On the back of a robot hand, the index finger needs a stop that keeps it from bending backward past straight, and the bare knuckle needs covering. Distances are from the knuckle's pin, toward the wrist. The palm's back face lies 6.5 mm behind the pin, 16 mm wide, and has two 45° conical sockets, 3.6 mm wide at the mouth, 11.5 mm from the pin and 4.2 mm either side of the centre. The finger's root turns about the pin with a 6.5 mm radius, and its cover, 10 mm deep behind the pin, ends at the pin's plane when straight. The opening line pulls with up to 119 N, 6 mm behind the pin. The next finger is 23 mm away, the hand's back plate begins at 38 mm, and 50 are made yearly.

The finger's cover arrives square at the pin's plane, so the plate ends there in a flat face for it to meet. That face reaches 10.4 mm behind the pin and backs the cover's full 10 mm depth. Stopping the opening line takes about 119 × 6/8.4 = 85 N.

The push runs along the palm's face, where glue is loaded in shear over a broad area. Two conical pegs, 1.3 mm high, place the plate while the glue sets.

It is printed in ABS, standing on the stop face so that this comes out flat. The plate is 22 mm long and up to 18.4 mm wide, which leaves room beside the next finger, and it swells to 12 mm behind the pin over the knuckle. From 7 mm to the pin its inside stands 6.8 mm back, so the finger's root turns with 0.3 mm of clearance.

The part in CadQuery (millimetres):

```python
"""Index knuckle plate, about the knuckle's pin: z runs toward the fingertip, so the wrist lies toward -z, and the back of the hand toward -x."""

import math
import cadquery as cq

PLAY = 0.3  # between printed faces that move
LINK_R = 6.5
SHOULDER = 8
COVER_BACK = 10
COVER_FULL = 3.2
KNUCKLE_PLATES, PEG_D, PEG_H, PEG_AT = {"index": 22, "middle": 26, "little": 27}, 3.6, 1.3, (4.2, 11.5)


def oval(z, x, y, full, seam=0):
    """A closed section between the x and y given; full is 2 for an ellipse, more for a squarer one. It is two curves that meet at the angle seam."""
    def at(degrees):
        c, s = polar(1, degrees)
        r = (abs(c) ** full + abs(s) ** full) ** (-1 / full)
        return cq.Vector((x[0] + x[1] + (x[1] - x[0]) * r * c) / 2, (y[0] + y[1] + (y[1] - y[0]) * r * s) / 2, z)
    halves = [[start + 15 * k for k in range(13)] for start in (seam, seam + 180)]
    return cq.Wire.assembleEdges([
        cq.Edge.makeSpline(
            [at(a) for a in half],
            tangents=[(at(a + 0.15) - at(a - 0.15)) * 50 for a in (half[0], half[-1])],
            parameters=list(range(13)),
            scale=False,
        )
        for half in halves
    ])


def polar(r, degrees):
    return r * math.cos(math.radians(degrees)), r * math.sin(math.radians(degrees))


length = KNUCKLE_PLATES["index"]

rows = [(-length * (1 - k / 4), back, half) for k, (back, half) in enumerate(((10, 7.6), (12, 9), (12, 9.2), (11.3, 9.2), (COVER_BACK + 0.4, 9.2)))]
cover = cq.Solid.makeLoft([oval(z, (-back, 0), (-half, half), COVER_FULL) for z, back, half in rows])
room = (
    cq.Workplane("XZ")
    .polyline([(-LINK_R, -40), (-LINK_R, -SHOULDER + 0.5), (-LINK_R - PLAY, -SHOULDER + 1), (-LINK_R - PLAY, 1), (5, 1), (5, -40)])
    .close()
    .extrude(15, both=True)
)
plate = cq.Workplane(obj=cover).cut(room)
for side in (-1, 1):
    peg = cq.Solid.makeCone(
        PEG_D / 2 - 0.1,
        PEG_D / 2 - 0.1 - PEG_H,
        PEG_H,
        cq.Vector(-LINK_R, side * PEG_AT[0], -PEG_AT[1]),
        cq.Vector(1, 0, 0),
    )
    plate = plate.union(cq.Workplane(obj=peg))

result = plate
```
